- The front bar of a patrol robot's contact bumper: what the robot runs into within 225 mm of its middle meets this bar or its end caps first.
- Datum: the line through both caps' centres, and the robot's middle.
- Two 16 mm stainless push rods carry it, at 35 mm to each side. Their axes lie 6 mm above the datum line and their front faces 22 mm behind it.
- Plastic caps close the ends. Their outer faces are 225 mm from the middle and their end walls 8 mm thick; they can take a round end of up to 22 mm.
- Hardest steady push: 530 N rearward on one cap, 212 mm from the middle.
- Bare to rain, road salt and hands; it is seen.
- One per robot, 50 a year.

The load case is a bar held at 35 mm and pushed at 212 mm: 530 N x 177 mm = 94 N m at the nearer rod.

A 20 mm tube with a 4 mm wall has a section modulus of 684 mm³, so it sees 137 MPa. Stainless 304 yields at about 205. With a 2 mm wall the stress would be 202 MPa, and the first hard knock could leave the bar bent. 304 also welds to the rods and can be polished instead of painted.

The rods sit higher and further back than the caps. I set the tube's middle back by 12 mm and up by 6. Both offsets lie in one tilted plane, so the tube needs just four bends of 60 mm radius, all in that plane. With its 10 mm radius added, the tube's back lands on the rods' faces, 22 mm behind the datum.

The ends stop at 217 mm, against the caps' end walls.

The model, in CadQuery:

```python
"""Bumper tube."""

import math
import cadquery as cq

BUMPER_X = 225
BUMPER_D = 20
KINK_X, KINK_BACK, KINK_UP = (40, 100), 12, 6  # the bumper's middle is set back and up


def bumper_line():
    """The tube's corners in its own plane: x along it, y toward the kink."""
    depth, end = math.hypot(KINK_BACK, KINK_UP), BUMPER_X - CAP_FLOOR
    return [(-end, 0), (-KINK_X[1], 0), (-KINK_X[0], depth), (KINK_X[0], depth), (KINK_X[1], 0), (end, 0)]


BUMPER_WALL, BUMPER_BEND = 4, 60
CAP_FLOOR = 8

line = cq.Wire.makePolygon([cq.Vector(x, y, 0) for x, y in bumper_line()]).fillet(BUMPER_BEND)

result = (
    cq.Workplane("YZ")
    .workplane(offset=bumper_line()[0][0])
    .circle(BUMPER_D / 2)
    .circle(BUMPER_D / 2 - BUMPER_WALL)
    .sweep(line)
)
```
